A rover counts the turns of its two rear wheels with encoders on the axle ends. The encoder rides on its own rotor; this part only gives its spring tether something fixed to hold. Datum: the fixed hub's outer face, outboard positive.

- Hub: 58 mm across, 21 mm long.
- Two 10 mm square bars rise from the hub, 20 mm to each side of the axis. Their outer faces lie at -4 mm.
- Rotor: 12 mm across, running out through the middle. A 24 mm washer turns just inside the hub's face.
- Two plain spacers, 35 mm long, carry the tether at +50 mm. They stand at (18, 11) and (-18, -11) mm from the axis, with M3 x 40 screws.
- Encoder body: 30 mm across, from +18 mm.
- Load: the encoder's drag and light knocks from grass.
- It must come off for wheel changes.
- Two a year.

With next to no load and two pieces to make, a PETG print is enough. It is a cap that slips over the hub with 0.3 mm of play and a 12 mm skirt.

Two slots in the skirt pass the bars, so the cap can only go on one way round and can't turn far. They stop at -2 mm, 2 mm clear of the bars' faces.

The outside is 70 mm. That makes the skirt 5.85 mm thick, just enough for a 5 mm long M4 insert, whose set screw grips the hub from below. The top stands at +15 mm, where the 35 mm spacers bring the tether to +50. Two 4 mm holes take M3 inserts for their screws.

The rotor has a 15 mm hole, and a recess 30 mm across and 4 deep keeps the cap off the turning washer. Printed with its outer face down, the cap opens upward at every step and needs no supports.

The part in CadQuery (millimetres):

```python
"""Encoder cap."""

import cadquery as cq

ENCODER_CAP_D, ENCODER_CAP_SKIRT, ENCODER_CAP_H = 70, 12, 15
ENCODER_POSTS = [(18, 11), (-18, -11)]
ROTOR_D = 12
HUB_D = 58
SOCKET_X = 20


def make_encoder_cap():
    """Sits over a rear hub, clocked by its two bars; z = 0 is the hub's outer face."""
    skirt_end = cq.Workplane("XY", origin=(0, 0, -ENCODER_CAP_SKIRT))
    socket = (
        skirt_end.polyline(
            [
                (SOCKET_X - 8, 0),
                (SOCKET_X + 8, 0),
                (SOCKET_X + 8, 16),
                (2 * SOCKET_X, 16),
                (2 * SOCKET_X, HUB_D),
                (SOCKET_X - 8, HUB_D),
            ]
        )
        .close()
        .extrude(ENCODER_CAP_SKIRT - 2)
    )
    return (
        skirt_end.circle(ENCODER_CAP_D / 2)
        .extrude(ENCODER_CAP_SKIRT + ENCODER_CAP_H)
        .faces(">Z")
        .edges()
        .chamfer(2)
        .cut(skirt_end.circle((HUB_D + 0.3) / 2).extrude(ENCODER_CAP_SKIRT))
        .cut(cq.Workplane("XY").circle(30 / 2).extrude(4))
        .cut(cq.Workplane("XY").circle((ROTOR_D + 3) / 2).extrude(ENCODER_CAP_H))
        .cut(socket)
        .cut(socket.mirror("YZ"))
        .cut(cq.Workplane("XY").pushPoints(ENCODER_POSTS).circle(4 / 2).extrude(ENCODER_CAP_H))  # M3 inserts
        .cut(cq.Workplane("XZ", origin=(0, 0, -ENCODER_CAP_SKIRT / 2)).circle(5 / 2).extrude(HUB_D))  # M4 insert
    )


result = make_encoder_cap()
```
